Pilots change this quadcopter's battery many times a day, by hand and without tools. The tray holds the battery and locks into a bay under the frame.

Battery: 75 × 37 × 28 mm, 185 g, held by a strap 10 wide and 1 thick. It may swell 2.5 upward. Its leads leave the rear end, 7.5 to 15.5 right of centre.

Bay, in mm from the middle of its rear mouth at floor level: 72.1 deep, 32.9 high and 41.6 wide, but 45.2 wide up to 23.9 high. Between heights 4.9 and 23.9 the sides open to ±24 for the first 31. At 4 inside the mouth, a forward-looking catch face on each side runs from ±24 out to ±25.4. Foam at the far end pushes the tray out; above 16.8 that end is open to the air. The tray may project behind the mouth.

A hard landing pulls it rearward with 60 N. Annual need 200.

Locking without tools means a spring latch on each side, printed in one with the tray. PA12 powder makes a part that can flex at every change.

Each latch is 39.3 mm long and 18 mm high, tapering from 3 to 2.2 mm. Its barb bites 1 mm, 27 mm from the root. The rear wall stops the tip after 3.3 mm, when the barb has moved about 1.8 mm. Strain at the root is then 1.5 × 3 × 3.3 / 39.3² = 1.0%. Guards above and below protect the finger ends, which stand 8.3 mm behind the mouth. The barb's ramp rises at 15°.

Inside, the battery has 0.8 mm at each side. The top is open, which leaves 2.7 mm above the strap for swelling. An 11 mm slot in the floor takes the strap, and 20 mm scallops let fingers lift the battery. The nose tapers to find the mouth.

The model, in FreeCAD:

```python
"""Battery tray. X is forward, Y left, Z up; the middle of the bay's rear mouth at floor level is at (-33, 0, 1.6). Open on top and at its front notch, so that air passes over the pack."""

import FreeCAD as App
import Part
from FreeCAD import Vector

ARM_Z = 37
PLATE_T = 2.5
LOWER_Z = ARM_Z - PLATE_T
HALF_W = 29
STRAP_THICK = 1
STRAP_SLOT = 11
BAY_FLOOR = 1.6
BAY_REAR = 33
PACK_L, PACK_W, PACK_H = 75, 37, 28
PACK_ROOM = 0.8  # at each side and at the front; above it the pack has 2.7 to swell, between its strap and the bay's roof
TRAY_WALL, TRAY_SIDE, TRAY_END, TRAY_FLOOR, TRAY_FRONT = 1.2, 3, 2, 1.2, 38.5  # the sides are thick up to the latches' top
TRAY_HEAD_ROOM = 0.4
TRAY_NOSE = 5
TRAY_INNER = PACK_W / 2 + PACK_ROOM
TRAY_REAR, TRAY_TOP = TRAY_FRONT - 2 * TRAY_END - PACK_ROOM - PACK_L, LOWER_Z - TRAY_HEAD_ROOM
PACK_REAR, PACK_Z = TRAY_REAR + TRAY_END, BAY_FLOOR + TRAY_FLOOR
LATCH_ROOT, LATCH_Z, LATCH_SLIT, LATCH_TIP_T, LATCH_TRAVEL = -2, (7, 25), 1, 2.2, 3.3
CATCH_X, CATCH_Y, LATCH_BITE, LATCH_RAMP, GUARD_T = -29, 24, 1, 8, 1.6
SCALLOP_X, SCALLOP_W, SCALLOP_Z = 20, 20, 20  # fingers take the pack out here
LEAD_NOTCH_Y, LEAD_NOTCH_Z, STRAP_NOTCH_Z = (-15.5, -7.5), 6, PACK_Z + PACK_H - 4


def both_sides(half):
    """A closed outline from its left half, which runs from front to rear."""
    return half + [(x, -y) for x, y in reversed(half)]


def slab(x0, x1, y0, y1, z0, z1):
    return Part.makeBox(abs(x1 - x0), abs(y1 - y0), z1 - z0, Vector(min(x0, x1), min(y0, y1), z0))


def extruded(points, direction):
    return Part.Face(Part.makePolygon(points + points[:1])).extrude(direction)


def prism(outline, z0, z1):
    """An upright prism on an outline of (x, y) points."""
    return extruded([Vector(x, y, z0) for x, y in outline], Vector(0, 0, z1 - z0))


def rounded(shape, axis, radius):
    """A prism with its edges along the axis rounded."""
    edges = [e for e in shape.Edges if abs(e.tangentAt(e.FirstParameter).dot(axis)) > 0.999]
    return shape.makeFillet(radius, edges)


def latch(side):
    """A latch from its root back to the finger pad, with the barb and its ramp."""
    low, high = LATCH_Z
    outer, tip = TRAY_INNER + TRAY_SIDE, PACK_W / 2 + LATCH_TRAVEL
    face = lambda x: (x, outer + (tip + LATCH_TIP_T - outer) * (x - LATCH_ROOT) / (TRAY_REAR - LATCH_ROOT))
    barb = CATCH_Y + LATCH_BITE
    points = [(LATCH_ROOT, TRAY_INNER), face(LATCH_ROOT), face(CATCH_X + LATCH_RAMP), (CATCH_X + 1, barb), (CATCH_X, barb), face(CATCH_X), face(TRAY_REAR + 1), (TRAY_REAR, tip + 1), (TRAY_REAR, tip)]
    body = prism([(x, side * y) for x, y in points], low, high)
    ribs = [Part.makeCylinder(0.6, high - low, Vector(x, side * (face(x)[1] - 0.3), low))
            for x in (TRAY_REAR + 2.4, TRAY_REAR + 4.4, TRAY_REAR + 6.4)]  # grip ribs
    return body.multiFuse(ribs).removeSplitter()


X, Y, Z = Vector(1, 0, 0), Vector(0, 1, 0), Vector(0, 0, 1)
low, high = LATCH_Z

blocks = []
for half, top in ((TRAY_INNER + TRAY_WALL, TRAY_TOP), (TRAY_INNER + TRAY_SIDE, high)):
    outline = both_sides([(TRAY_FRONT, TRAY_INNER), (TRAY_FRONT - TRAY_NOSE, half), (TRAY_REAR, half)])
    blocks.append(rounded(prism(outline, BAY_FLOOR, top), Z, 1.5))
tray = blocks[0].fuse(blocks[1]).removeSplitter()

# the nose tapers above and below as well
profile = [(TRAY_REAR, BAY_FLOOR), (TRAY_FRONT - TRAY_END, BAY_FLOOR), (TRAY_FRONT, PACK_Z), (TRAY_FRONT, TRAY_TOP - TRAY_END), (TRAY_FRONT - TRAY_NOSE, TRAY_TOP), (TRAY_REAR, TRAY_TOP)]
tray = tray.common(extruded([Vector(x, -HALF_W, z) for x, z in profile], Vector(0, 2 * HALF_W, 0)))

pocket = slab(PACK_REAR, PACK_REAR + PACK_L + PACK_ROOM, -TRAY_INNER, TRAY_INNER, PACK_Z, PACK_Z + TRAY_TOP)
tray = tray.cut(rounded(pocket, Z, 1.5))

# latches, each between two guards; the rear wall's edge stops their travel
for s in (1, -1):
    tray = tray.cut(slab(TRAY_REAR, LATCH_ROOT, s * PACK_W / 2, s * HALF_W, low - LATCH_SLIT, high + LATCH_SLIT))
    guard = [(TRAY_REAR + 0.5, TRAY_INNER), (-BAY_REAR - 1, TRAY_INNER), (-BAY_REAR - 1, CATCH_Y + 0.5), (TRAY_REAR + 3, CATCH_Y + 0.5), (TRAY_REAR + 0.5, TRAY_INNER + TRAY_SIDE)]
    guards = [prism([(x, s * y) for x, y in guard], z, z + GUARD_T)
              for z in (low - LATCH_SLIT - GUARD_T, high + LATCH_SLIT)]
    tray = tray.multiFuse([latch(s)] + guards).removeSplitter()

# way of the strap: under the pack, up the front in a groove, and over both end walls
tray = tray.cut(slab(TRAY_REAR, TRAY_FRONT, -STRAP_SLOT / 2, STRAP_SLOT / 2, 0, PACK_Z))
tray = tray.cut(slab(TRAY_FRONT - STRAP_THICK, TRAY_FRONT, -STRAP_SLOT / 2, STRAP_SLOT / 2, 0, TRAY_TOP))
tray = tray.cut(slab(TRAY_REAR, TRAY_FRONT, LEAD_NOTCH_Y[0], -LEAD_NOTCH_Y[0], STRAP_NOTCH_Z, TRAY_TOP))

# the pack's leads leave here
lead_notch = slab(TRAY_REAR, PACK_REAR, LEAD_NOTCH_Y[0], LEAD_NOTCH_Y[1], LEAD_NOTCH_Z, LEAD_NOTCH_Z + TRAY_TOP)
tray = tray.cut(rounded(lead_notch, X, 2))

scallop = slab(SCALLOP_X - SCALLOP_W / 2, SCALLOP_X + SCALLOP_W / 2, -HALF_W, HALF_W, SCALLOP_Z, SCALLOP_Z + TRAY_TOP)
tray = tray.cut(rounded(scallop, Y, 8))

result = tray.removeSplitter()
Part.show(result)
```
